- A fan moves air between a truck's motor drives and the vents in its left side. This part holds it.
- Positions: x leftward from the truck's middle, y from its front, z from the floor.
- Fan: 80 × 80 × 25, 90 g, four M4 screws on a square of 71.5, centred at z 600.
- Support: the front face of a mast column, at y 300, over x 328–372, with M5 threads at x 359, z 575 and 625.
- The drives' faces reach x 259; the body's side sheet is at x 373. The fan should stand near the sheet, parallel to it.
- Loads: the fan's weight, driving shocks.
- Warm air, some dust. 200 needed yearly.

The column's face looks forward but the fan has to face sideways, so the part is an angle with one bend. One leg lies on the column with two 5.5 holes; the other runs forward along the side of the truck, its outer face at x 333. With the fan on that face, its far side is at 358, 15 from the side sheet.

I use 4 mm S235, laser-cut and zinc plated. The fan weighs next to nothing; the thickness gives its M4 screws a thread in the sheet, so the fan goes on from outside with no nuts behind.

The leg is 90 high and reaches to y 199, which frames the 80 mm fan with 5 to spare. The air hole is 74 across, leaving metal for the four threads at the corners. The column's screws must go in first, because the fan then stands in the key's way.

CAD program (OpenSCAD, mm):

```openscad
// Fan bracket, drawn in its place on the truck. Here x runs rightward from the middle, so places on the left side are negative.

$fn = 96;
eps = 0.01;

RIGHT = [0, 90, 0];  // rotations that point z along the way
FRONT = [90, 0, 0];
SIDES = [-1, 1];
CLEAR_5 = 5.5;  // clearance hole for M5
COLUMN = [90, 44, 14];  // the mast column's width, depth, wall
COLUMN_X = 372;
COLUMN_Y = 345;
COLUMN_FRONT = COLUMN_Y - COLUMN[0] / 2;
FAN_X = -333;
FAN_Y = 244;
FAN_Z = 600;
FAN_SIZE = [80, 25];
FAN_HOLES = 71.5;
FAN_BRACKET_T = 4;
FAN_BRACKET_SCREWS = [for (s = SIDES) [-359, FAN_Z + s * 25]];
FAN_SCREWS = [for (a = SIDES, b = SIDES) [FAN_Y + a * FAN_HOLES / 2, FAN_Z + b * FAN_HOLES / 2]];
BEND_R = 4;  // inner radius of the bend
BRACKET_H = 90;

function arc(centre, r, from, to, steps = 24) =
    [for (i = [0 : steps])
        let (a = from + (to - from) * i / steps)
        centre + r * [cos(a), sin(a)]];

// The section of the bent sheet: the fan plate, the bend and the flange on the column.
module folded() {
    outer_x = FAN_X + FAN_BRACKET_T;
    outer_r = BEND_R + FAN_BRACKET_T;
    bend = [outer_x - outer_r, COLUMN_FRONT - outer_r];
    polygon(concat(
        [[outer_x, FAN_Y - 45]],
        arc(bend, outer_r, 0, 90),
        [[3 - COLUMN_X, COLUMN_FRONT], [3 - COLUMN_X, COLUMN_FRONT - FAN_BRACKET_T]],
        arc(bend, BEND_R, 90, 0),
        [[FAN_X, FAN_Y - 45]]
    ));
}

// A hole drilled from the point along way.
module hole(point, way, d, depth) {
    translate(point)
        rotate(way)
            translate([0, 0, -eps])
                cylinder(d = d, h = depth + 2 * eps);
}

difference() {
    translate([0, 0, FAN_Z - BRACKET_H / 2])
        linear_extrude(height = BRACKET_H)
            folded();

    hole([FAN_X, FAN_Y, FAN_Z], RIGHT, FAN_SIZE[0] - 6, FAN_BRACKET_T);
    for (p = FAN_SCREWS)
        hole([FAN_X, p[0], p[1]], RIGHT, 4, FAN_BRACKET_T);
    for (p = FAN_BRACKET_SCREWS)
        hole([p[0], COLUMN_FRONT, p[1]], FRONT, CLEAR_5, FAN_BRACKET_T);
}
```
